A rubber track is tightened by pushing its rear idler wheel backwards. We need the link between the pushing screw and the wheel's axle, 8,000 a year.

Datum is the axle's centre. The axle is 65 mm long and tapped M8 at both ends. The wheel on it has a radius of 96 mm and is 40 mm wide. An M8 screw comes from the front, within 1 mm of the wheel's middle plane and 5 mm above the axle; its tip presses 104 mm ahead of the axle. The whole slides between two plates 72 mm apart.

Setting the belt takes up to 300 N. After that the outer axle screw is tightened against its plate. Hard driving then puts up to 1,630 N forward on the axle. Mud and water are constant.

The link has to reach round the wheel, so it is a U: 25 x 3 mm flat bar in S235, bent twice, drilled through both legs in line, and coated. Bar needs no cutting of outlines.

Its legs stand 65 mm apart inside, to fit the axle, and 71 outside, which leaves 1 mm of play between the plates. The cross piece is 101 to 104 mm ahead of the axle, 5 mm clear of the wheel. Both legs have 8.4 mm holes.

At 300 N the cross piece bends over 68 mm: 5.1 N m on 37.5 mm3 is 136 MPa, which S235 bears. It would not bear 1,630 N alone. The axle screw has to hold that: about 16 kN of preload at a friction of 0.15 gives 2,400 N. As only one end is clamped, this needs a trial.

The model, in OpenSCAD:

```openscad
// Tension yoke. X points forward and Z up; the origin lies 182 mm ahead of the axle's centre.

$fn = 96;

SIDES = [1, -1];  // left, right
SHEET = 3;
AXLE_X = 182;
FRAME_GAP = 72;  // between the track frame's plates
YOKE_X = -78;
YOKE_PLAY = 1;  // between the yoke and the inner frame plate
IDLER_AXLE_L = FRAME_GAP - YOKE_PLAY - 2 * SHEET;

YOKE_W = 25;
YOKE_END = -AXLE_X - 14;
BEND_R = 4.5;  // inner radius
AXLE_HOLE_D = 8.4;

half = (IDLER_AXLE_L + SHEET) / 2;  // to the middle of an arm's sheet
eps = 0.01;

// The area within the yoke, from its open end to bends of radius r.
module outline(r, end) {
    bend_x = YOKE_X - SHEET - BEND_R;
    bend_y = half - SHEET / 2 - BEND_R;
    hull() {
        for (side = SIDES)
            translate([bend_x, side * bend_y])
                circle(r);
        translate([end, -bend_y - r])
            square([1, 2 * (bend_y + r)]);
    }
}

// The section of the folded sheet.
module folded() {
    difference() {
        outline(BEND_R + SHEET, YOKE_END);
        outline(BEND_R, YOKE_END - eps);
    }
}

difference() {
    linear_extrude(height = YOKE_W, center = true)
        folded();
    translate([-AXLE_X, 0, 0])
        rotate([90, 0, 0])
            cylinder(d = AXLE_HOLE_D, h = 80, center = true);
}
```
